This plate holds a vehicle's jack and lug wrench on a fender. Positions (x, y, z) in mm from the bolt pattern's centre, on the fender.

- Fender: four M8 bolts, 153 (x) × 83 (y).
- Jack: 3 kg, 5 g shocks, underside at z = 7.5 along y = 0; foot 6 thick, its edge near x = −105.
- Clamp strap: knuckle 12 wide on a 5 × 32 spring pin at (76.5, 79.5, 9); pulls up 420 N, at most 735.
- Swing bolt: eye 3.6 thick, 13 across, same pin size, at (76.5, −68, 17); pulls up 500 N, at most 875.
- Wrench: 12.7 shank along y = 68, z = 8.9; blade 4.4 thick, 12 wide, rolled 6.5° with its −y edge up; it thickens 14 from the tip at x = −126.
- Rubber sleeve: bore 21.5 × 2.5, height 19, centred at (36, 58.4), starting at z = 5.
- Mud and salt; 50,000 a year.

Six interfaces on one part, at 50,000 a year, suit a progressive die: one 2.5 mm S355 sheet, cold-forming grade, painted after forming.

Both pins sit in curls of the sheet, 5 mm wide inside to grip them. A 13 mm gap takes the strap's knuckle and a 4.5 mm gap the bolt's eye. At 420 N the hinge ear sees 420 × 26.5 × 6 / (36.5 × 2.5²) ≈ 290 MPa at the plate's edge. At 735 N its skin yields, but the section doesn't fold: the fully plastic stress is about 340 MPa.

The jack lies on a band raised 5 mm. The band ends in a hook whose throat narrows from 6.7 to 5 mm and wedges the 6 mm foot.

An arm carries the end tab. Its 13 mm wide window has a slanted top edge 0.2 mm above the blade, which limits roll, and the thicker shank can't pass. The sleeve's tab is 23 mm wide, so that it stretches the bore. Bends have 2.5 mm inside radius or more.

The model, in FreeCAD:

```python
"""Base plate."""

import FreeCAD as App
import Part
from FreeCAD import Vector
from math import cos, radians, sin, sqrt, tan

T, BEND_R = 2.5, 2.5
OUTER_R = BEND_R + T
CORNER_R, NOTCH_R = 1.25, 2
PIN_D = 5
PIN_PLAY = 0.4
TIGHT_R, LOOSE_R = PIN_D / 2, (PIN_D + PIN_PLAY) / 2
CURL = 295
PLATE_L, PLATE_W = 194, 106
HOLE_D, HOLE_X, HOLE_Y = 10, 153, 83  # clearance for M8 or 5/16 in fender bolts
BAND_W, BAND_H, BAND_SLOPE = 50.5, 5, 50
STUB_W, STUB_L = 36, 0.5  # where the plate is parted from the strip
HOOK_X, HOOK_W, HOOK_L = -121.5, 50, 24
HOOK_FLARE = 5  # its throat narrows from 6.7 to 5 mm, so that the jack's foot wedges in it
ARM_X, ARM_W = -61.5, 28
END_X, END_H, LIP_ANGLE = -114, 17, 55
WINDOW_W, WINDOW_L = 13, 7.5  # for the wrench's tip; it runs through the tab's bend
WINDOW_PLAY = 0.2  # its top edge lies along the blade, and keeps the socket from rolling onto the fender
TAB_X, TAB_W, TAB_TOP = 36, 23, 24
CLAMP_X, EAR_W, SHOULDER_Y = HOLE_X / 2, 32, 60.5
HINGE_Y, HINGE_GAP = 79.5, 13
HINGE_Z, HINGE_KICK = 9, 45  # the ear lifts the hinge above the shank's axis, so that it can't wedge the wrench upward
PIVOT_Y, PIVOT_Z, EYE_GAP = -68, 17, 4.5
HINGE_NOTCH, EYE_NOTCH = 7.5, 8  # depth of the gaps behind the pins
SLEEVE_WALL = 2.5
SLEEVE_W = T + 2 * SLEEVE_WALL
SQUEEZE = 0.5  # with the strap open; shut on the jack, the strap adds 0.3 to 0.4
SHANK_D = 12.7
BLADE_T = 4.4
WRENCH_ROLL = 6.5  # stowed, its socket stands 5 mm off the fender
WRENCH_Z = T + SHANK_D / 2
WRENCH_Y = HINGE_Y - sqrt((SHANK_D / 2 + LOOSE_R + T) ** 2 - (WRENCH_Z - HINGE_Z) ** 2)
TAB_Y = WRENCH_Y - SHANK_D / 2 + SQUEEZE - SLEEVE_W / 2


def ramp(height, slope):
    """The straight between the two bends of a step."""
    return (height - (BEND_R + OUTER_R) * (1 - cos(radians(slope)))) / sin(radians(slope))


HINGE_RAMP = (HINGE_Z - OUTER_R) / sin(radians(HINGE_KICK))
BAND = [(BAND_W / 2, -BAND_SLOPE, BEND_R), (ramp(BAND_H, BAND_SLOPE), BAND_SLOPE, BEND_R)]
HOOK = [(0, 180 - HOOK_FLARE, BEND_R), (HOOK_L - OUTER_R, 0, 0)]
END_TAB = [(0, 90, BEND_R), (END_H - OUTER_R, LIP_ANGLE, BEND_R), (1.1 * T, 0, 0)]
SIDE_TAB = [(0, 90, BEND_R), (TAB_TOP - OUTER_R, 0, 0)]
HINGE_EAR = [(0, HINGE_KICK, BEND_R), (HINGE_RAMP, CURL, TIGHT_R)]
BOLT_EAR = [(0, 90, BEND_R), (PIVOT_Z - OUTER_R, -CURL, TIGHT_R)]
RIGHT, BACK = PLATE_L / 2, PLATE_W / 2
EAR_LEFT, EAR_RIGHT = CLAMP_X - EAR_W / 2, CLAMP_X + EAR_W / 2
TAB_LEFT, TAB_RIGHT = TAB_X - TAB_W / 2, TAB_X + TAB_W / 2
HOOK_ROOT, END_ROOT = HOOK_X + OUTER_R, END_X + OUTER_R
TAB_ROOT, EAR_ROOT = TAB_Y - BEND_R - T / 2, PIVOT_Y + TIGHT_R + OUTER_R
HINGE_ROOT = HINGE_Y - HINGE_RAMP * cos(radians(HINGE_KICK))


def middle_line(legs, start=(0, T / 2)):
    """The middle line of a bent section that sets off along +X.

    Each run is its start, middle (None if straight) and end, as (x, z, direction).
    """
    at, runs = (*start, 0), []
    for straight, angle, radius in legs:
        if straight:
            x, z, way = at
            end = (x + straight * cos(way), z + straight * sin(way), way)
            runs.append((at, None, end))
            at = end
        if angle:
            x, z, way = at
            r = radius + T / 2 if angle > 0 else -radius - T / 2
            middle, end = [
                (x + r * (sin(to) - sin(way)), z - r * (cos(to) - cos(way)), to)
                for to in (way + radians(angle) / 2, way + radians(angle))
            ]
            runs.append((at, middle, end))
            at = end
    return runs


def beside(station, offset):
    """The point at an offset to the left of the middle line."""
    x, z, way = station
    return Vector(x - offset * sin(way), 0, z + offset * cos(way))


def edges_at(shape, points):
    """The edges centred nearest to the points."""
    return [
        min(shape.Edges, key=lambda edge: edge.CenterOfMass.distanceToPoint(point))
        for point in points
    ]


def prism(points, direction):
    """A polygon, extruded."""
    return Part.Face(Part.makePolygon(points + points[:1])).extrude(direction)


def rounded_box(size, centre, axis):
    """A centred box, its edges along the axis rounded."""
    box = Part.makeBox(size.x, size.y, size.z, centre - size * 0.5)
    edges = [e for e in box.Edges if abs(e.tangentAt(e.FirstParameter).dot(axis)) > 0.9]
    return box.makeFillet(CORNER_R, edges)


def bent(legs, width, root, heading, rounded=False):
    """A bent strip whose underside sets off level from root, toward heading."""
    line = middle_line(legs)
    tip = line[-1][2]
    # out along the underside, across the free end, and back along the top
    path = [(middle, end, -T / 2) for _, middle, end in line]
    path += [(None, tip, T / 2)]
    path += [(middle, start, T / 2) for start, middle, _ in reversed(line)]
    at, section = Vector(0, 0, 0), []
    for middle, end, offset in path:
        to = beside(end, offset)
        if middle:
            section.append(Part.Arc(at, beside(middle, offset), to).toShape())
        else:
            section.append(Part.LineSegment(at, to).toShape())
        at = to
    section.append(Part.LineSegment(at, Vector(0, 0, 0)).toShape())
    strip = Part.Face(Part.Wire(section)).extrude(Vector(0, width, 0))
    strip = strip.translated(Vector(0, -width / 2, 0))
    if rounded:
        free_end = [Vector(tip[0], y, tip[1]) for y in (-width / 2, width / 2)]
        strip = strip.makeFillet(CORNER_R, edges_at(strip, free_end))
    return strip.rotated(Vector(0, 0, 0), Vector(0, 0, 1), heading).translated(Vector(*root))


# raised band and flanges, cut to the outline
outline = [
    (-RIGHT, -BACK),
    (EAR_LEFT, -BACK), (EAR_LEFT, EAR_ROOT), (EAR_RIGHT, EAR_ROOT), (EAR_RIGHT, -BACK),
    (RIGHT, -BACK),
    (RIGHT, -STUB_W / 2), (RIGHT + STUB_L, -STUB_W / 2), (RIGHT + STUB_L, STUB_W / 2), (RIGHT, STUB_W / 2),
    (RIGHT, SHOULDER_Y),
    (EAR_RIGHT, SHOULDER_Y), (EAR_RIGHT, HINGE_ROOT), (EAR_LEFT, HINGE_ROOT), (EAR_LEFT, BACK),
    (TAB_RIGHT, BACK), (TAB_RIGHT, TAB_ROOT), (TAB_LEFT, TAB_ROOT), (TAB_LEFT, BACK),
    (ARM_X, BACK), (ARM_X, BACK + ARM_W), (END_ROOT, BACK + ARM_W), (END_ROOT, BACK),
    (-RIGHT, BACK),
    (-RIGHT, HOOK_W / 2), (HOOK_ROOT, HOOK_W / 2), (HOOK_ROOT, -HOOK_W / 2), (-RIGHT, -HOOK_W / 2),
]
corners = [(-RIGHT, -BACK), (RIGHT, -BACK), (RIGHT, SHOULDER_Y), (ARM_X, BACK + ARM_W), (TAB_LEFT, BACK), (TAB_RIGHT, BACK)]
notches = [(x, BACK) for x in (-RIGHT, ARM_X, EAR_LEFT)] + [
    (EAR_LEFT, -BACK), (EAR_RIGHT, -BACK), (EAR_RIGHT, SHOULDER_Y), (-RIGHT, HOOK_W / 2), (-RIGHT, -HOOK_W / 2)]
plan = prism([Vector(x, y, 0) for x, y in outline], Vector(0, 0, BAND_H + T))
for points, radius in ((corners, CORNER_R), (notches, NOTCH_R)):
    edges = edges_at(plan, [Vector(x, y, (BAND_H + T) / 2) for x, y in points])
    plan = plan.makeFillet(radius, edges)
for x in (-HOLE_X / 2, HOLE_X / 2):
    for y in (-HOLE_Y / 2, HOLE_Y / 2):
        plan = plan.cut(Part.makeCylinder(HOLE_D / 2, BAND_H + T, Vector(x, y, 0)))

flange = BAND + [(HINGE_Y, 0, 0)]
plate = (
    bent(flange, 2 * PLATE_L, (0, 0, BAND_H), 90)
    .fuse(bent(flange, 2 * PLATE_L, (0, 0, BAND_H), -90))
    .common(plan)
)

# hook for the jack, tabs for the wrench, ears for strap and bolt
plate = plate.multiFuse([
    bent(HOOK, HOOK_W, (HOOK_ROOT, 0, BAND_H), 180, rounded=True),
    bent(END_TAB, ARM_W, (END_ROOT, BACK + ARM_W / 2, 0), 180, rounded=True),
    bent(SIDE_TAB, TAB_W, (TAB_X, TAB_ROOT, 0), 90, rounded=True),
    bent(HINGE_EAR, EAR_W, (CLAMP_X, HINGE_ROOT, 0), 90),
    bent(BOLT_EAR, EAR_W, (CLAMP_X, EAR_ROOT, 0), -90),
])

# window for the wrench's tip
window_top = WRENCH_Z + (BLADE_T / 2 + WINDOW_PLAY) / cos(radians(WRENCH_ROLL))
window_rise = WINDOW_W / 2 * tan(radians(WRENCH_ROLL))
window = prism(
    [
        Vector(END_X - WINDOW_L, WRENCH_Y + y, z)
        for y, z in (
            (-WINDOW_W / 2, -END_H),
            (WINDOW_W / 2, -END_H),
            (WINDOW_W / 2, window_top - window_rise),
            (-WINDOW_W / 2, window_top + window_rise),
        )
    ],
    Vector(2 * WINDOW_L, 0, 0),
)
window = window.makeFillet(CORNER_R, window.Edges)

# gap for the strap's knuckle
knuckle_gap = rounded_box(
    Vector(HINGE_GAP, 2 * HINGE_NOTCH, 2 * HINGE_Z),
    Vector(CLAMP_X, HINGE_Y, HINGE_Z),
    Vector(0, 0, 1),
)

# gap for the bolt's eye
eye_gap = rounded_box(
    Vector(EYE_GAP, 2 * (TIGHT_R + 2 * T), 2 * EYE_NOTCH),
    Vector(CLAMP_X, PIVOT_Y, PIVOT_Z),
    Vector(0, 1, 0),
)

result = plate.cut(window).cut(knuckle_gap).cut(eye_gap).removeSplitter()
Part.show(result)
```
